In the head of a crane gripper, steel plates swing on fixed 19.94 mm sleeves between two cheeks. This part keeps each swinging plate at its distance from the cheek beside it. From the cheek's inner face to the plate's nominal outer face is 14.4 mm, but the plate may be rolled up to 0.9 mm too thick and carries about 0.08 mm of paint a side. The plate's hole opens to 21 mm at its mouth. The part sees only side thrust and slow swings of 24°, in damp and grit. 960 are needed a year.

The stack must never bind, even with the thickest plate, so length is the size that matters. I take 1.2 mm off the 14.4 mm gap for the plate and 0.2 mm for the ring's own paint, which leaves 13.0 mm.

The bore is 20.5 mm, so the ring stays loose on the 19.94 mm sleeve after painting. An outside diameter of 28 mm gives a face well beyond the 21 mm mouth of the plate's hole, so the ring can't slip into it.

At 960 a year a plain tube shape suits a bar lathe: drill, part off, face to length. Free-cutting steel keeps the chips short, and the thrust asks nothing more of it. Chamfers of 0.3 mm take the burrs off all four edges.

CAD program (build123d, mm):

```python
"""Head ring."""

from build123d import *

ARM_T = 10
PLATE_T = 6
SHIM_T = 1
PLATE_PLAY, RING_PAINT = 1.2, 0.2  # end play for each plate of a stack, which may be rolled 0.9 over (EN 10029 A) and is painted, and for each painted ring
LINK_Y = ARM_T / 2 + SHIM_T + PLATE_PLAY / 2  # inner faces of levers and short links
CHEEK_Y = 27  # inner faces of the cheeks
PIVOT_D = 20
PIVOT_RING_D = 28
RING_PLAY = 0.5
SMALL_EDGE = 0.3
ON_BASE = (Align.CENTER, Align.CENTER, Align.MIN)
HEAD_RING = (PIVOT_RING_D, PIVOT_D + RING_PLAY, CHEEK_Y - LINK_Y - PLATE_T - PLATE_PLAY - RING_PAINT)


def tube_piece(outside, bore, length):
    with BuildPart() as tube:
        Cylinder(outside / 2, length, align=ON_BASE)
        Hole(bore / 2)
        chamfer(tube.edges().filter_by(GeomType.CIRCLE), SMALL_EDGE)
    return tube.part


result = tube_piece(*HEAD_RING)
```
